- Front or rear wall of the box that holds four hand-operated syringes on a school robot arm. Datum: middle of the edge standing on the base, y upward.
- Four barrels, 13.7 mm outside, pass through at x = ±15 and ±45, y = 18. They must sit firmly, without their bores being pinched.
- End plates, 2.5 mm thick, meet the wall at x = ±55.5; each has a tab 10 mm high, centred at y = 15.5.
- The base offers slots 20.2 x 2.6 mm at x = ±30, 2.5 mm deep.
- On the rear wall, each barrel's flange presses with up to 20 N. When a plunger is pulled, suction and the piston's drag draw its barrel backward with up to 14 N; a bead of hot-melt on this wall, laid round the flange and over its back, takes that.
- The base is 120 mm wide.
- Wet hands are normal. 10,000 a year.

One outline serves front and rear, because both walls carry the same barrels. It is laser-cut from 2.5 mm plywood, 120 mm long and 31 mm high, with R4 upper corners.

The barrel holes are 13.6 mm, 0.1 mm under the barrel: a light push that steadies it without squeezing the bore. The push isn't counted on against the 14 N pull; the hot-melt over the flange keeps the barrel in. There is 6.2 mm of wood above each hole.

Slots of 10.2 x 2.6 mm take the end plates. The tightest place is between an outer barrel hole and its slot, where 2.4 mm of wood remains. Two tabs, 20 mm long and 2.5 mm deep, stand in the base; 0.4 mm chamfers help pupils start them.

The model, in CadQuery:

```python
"""Box wall."""

import cadquery as cq

T = 2.5  # basswood model plywood, sanded; set to each batch as measured (2.3 to 2.7), and the slots and tabs follow
SLOT_PLAY = 0.1  # across the sheet, for glue
TAB_PLAY = 0.2  # along a tab
TAB = 10
LEAD_IN = 0.4  # on the corners of each tab
BARREL_D = 13.7
FULL_STROKE = 51
SCALE_L = 41
BARREL_HOLE = BARREL_D - 0.1  # a light push, which doesn't pinch the piston
BASE_W = 120
BOX_H = 31
BOX_R = 4
BOX_END_X = 55.5  # middle of each end plate
BOX_TAB, BOX_TAB_X = 20, 30
CONTROL_PITCH, CONTROL_H = 30, 18
FILL = {"swivel": SCALE_L, "shoulder": SCALE_L, "elbow": FULL_STROKE, "gripper": SCALE_L}

tabs = (
    cq.Workplane("XY", origin=(0, -T / 2, 0))
    .rarray(2 * BOX_TAB_X, 1, 2, 1)
    .rect(BOX_TAB, T)
    .extrude(T)
)

wall = (
    cq.Workplane("XY")
    .box(BASE_W, BOX_H, T, centered=(True, False, False))
    .edges("|Z and >Y")
    .fillet(BOX_R)
    .union(tabs)
    .edges("|Z and <Y")
    .chamfer(LEAD_IN)
    .faces(">Z")
    .workplane(origin=(0, BOX_H / 2, 0))
    .rarray(2 * BOX_END_X, 1, 2, 1)
    .rect(T + SLOT_PLAY, TAB + TAB_PLAY)
    .cutThruAll()
    .faces(">Z")
    .workplane(origin=(0, CONTROL_H, 0))
    .rarray(CONTROL_PITCH, 1, len(FILL), 1)
    .hole(BARREL_HOLE)
)

result = wall
```
